Release heater for a satellite: it melts polyethylene lines that hold spring-loaded pieces. Origin at the middle of a ceramic tube, z along it.

- Tube: 3 mm bore, 4 mm outside, 8 mm long, in a seat 10.4 mm long. The heater mustn't touch its bore.
- Up to two lines, 0.4 mm thick, run through the tube at 0.6 mm either side of the axis. They must lie against the hot wire.
- Two crimp ferrules, 4 mm long, are bonded along the outside of the tube. One is centred on x = -2.28, y = -0.9 and spans z = -4 to 0; the other is at x = 2.28, y = -0.9, z = 0 to 4.
- Supply 7.4 V, switched on for 30 % of the time, for 15 s.
- The line melts at 150 °C. Start from -40 °C in vacuum.

Four a year are needed.

The wire has to get far hotter than 150 °C within seconds, and hold its own shape while it does. I coil it from 0.2 mm stainless 304 wire.

Eighteen turns at 0.9 mm radius leave about 107 mm of wire between the ferrules. Near 900 °C stainless has about 1.15 µΩ m, so the coil has 1.15 × 0.107 / 0.0314 = 3.9 ohms. At 7.4 V and 30 % that is 4.2 W. Cold, it's nearer 2.5 ohms, so the first pulses draw 3 A and the switch must stand that.

The coil is 2.0 mm outside, 0.5 clear of the tube all round. Inside, its turns touch a line that runs 0.6 mm off the axis. The 0.5 mm pitch keeps the turns apart and makes the coil 9 mm long, so its ends stand just out of the tube. There each leg turns outward and back, and runs 2 mm into its ferrule. The legs alone carry the coil. With a leg bent back the coil is 3.55 mm across and won't pass the 3 mm bore, so I have it made with one leg pointing along the axis. That leg goes through the tube first, and is bent outward and back once the coil is in place. The program shows the coil as fitted, with both legs bent.

CAD program (CadQuery, mm):

```python
"""Heater coil."""

import math
import cadquery as cq

COIL_RUN_IN = 10  # degrees in which a coil takes up its pitch
HEATER_TUBE = (4, 3, 8)  # outside, bore, length
HEATER_COIL = dict(wire=0.2, radius=0.9, pitch=0.5, coils=18, bend=0.5, leg=2)
FERRULE = (0.9, 4)  # side when crimped, length


def turned(v, toward, angle):
    """The unit vector v turned by degrees toward another that is square to it."""
    a = math.radians(angle)
    return v * math.cos(a) + toward * math.sin(a)


def coil_edges(at, heading, toward, angle, radius, pitch):
    """A coil as tangent arcs, six to a turn; it leaves its first leg, and meets its last, square to its axis."""
    spin, thirds, edges = heading.cross(toward), math.ceil(angle / 120), []
    angles = [0, *[COIL_RUN_IN + (angle - 2 * COIL_RUN_IN) * k / thirds for k in range(thirds + 1)], angle]
    points = [at + (toward - turned(toward, -heading, a)) * radius + spin * (pitch * a / 360) for a in angles]
    ways = [(turned(heading, toward, a) * radius + spin * (pitch / math.tau * (0 < a < angles[-1]))).normalized() for a in angles]
    for a, b, out, into in zip(points, points[1:], ways, ways[1:]):
        chord, both, spread = b - a, out + into, 2 - 2 * out.dot(into)
        reach = (math.sqrt(chord.dot(both) ** 2 + spread * chord.dot(chord)) - chord.dot(both)) / spread
        joint = (a + b + (out - into) * reach) / 2
        edges.append(cq.Edge.makeTangentArc(a, out, joint))
        edges.append(cq.Edge.makeTangentArc(joint, edges[-1].tangentAt(1), b))
    return edges


def wire_line(start, heading, toward, moves):
    """The centre line of a bent wire. Moves: ("FEED", length), ("TURN", degrees), ("BEND", degrees, radius, pitch)."""
    at, heading, toward, edges = cq.Vector(start), cq.Vector(heading), cq.Vector(toward), []
    for word, amount, *coil in moves:
        if word == "FEED":
            edges.append(cq.Edge.makeLine(at, at + heading * amount))
        elif word == "TURN":
            toward = turned(toward, heading.cross(toward), amount)
        else:
            radius, pitch = coil
            end = at + (toward - turned(toward, -heading, amount)) * radius
            edges += coil_edges(at, heading, toward, amount, radius, pitch) if pitch else [cq.Edge.makeTangentArc(at, heading, end)]
            heading, toward = turned(heading, toward, amount), turned(toward, -heading, amount)
        at = edges[-1].endPoint()
    return cq.Wire.assembleEdges(edges)


def bent_wire(d, start, heading, toward, moves):
    return (
        cq.Workplane(cq.Plane(origin=start, normal=heading))
        .circle(d / 2)
        .sweep(wire_line(start, heading, toward, moves), transition="transformed")
    )


FERRULE_AT = (math.sqrt(((HEATER_TUBE[0] + FERRULE[0]) / 2) ** 2 - HEATER_COIL["radius"] ** 2), -HEATER_COIL["radius"])


def heater_wire():
    """As fitted: each leg passes the end of the tube and turns back into its ferrule. One is bent only once the coil is in its tube."""
    c = HEATER_COIL
    leg = [("FEED", c["leg"]), ("BEND", 90, c["bend"], 0), ("FEED", FERRULE_AT[0] - c["bend"])]
    return dict(d=c["wire"], start=(-FERRULE_AT[0], FERRULE_AT[1], c["leg"] + c["bend"] - c["coils"] * c["pitch"] / 2), heading=(0, 0, -1), toward=(1, 0, 0),
                moves=[*leg, ("TURN", -90), ("BEND", 360 * c["coils"], c["radius"], c["pitch"]), ("TURN", -90), *reversed(leg)])


result = bent_wire(**heater_wire())
```
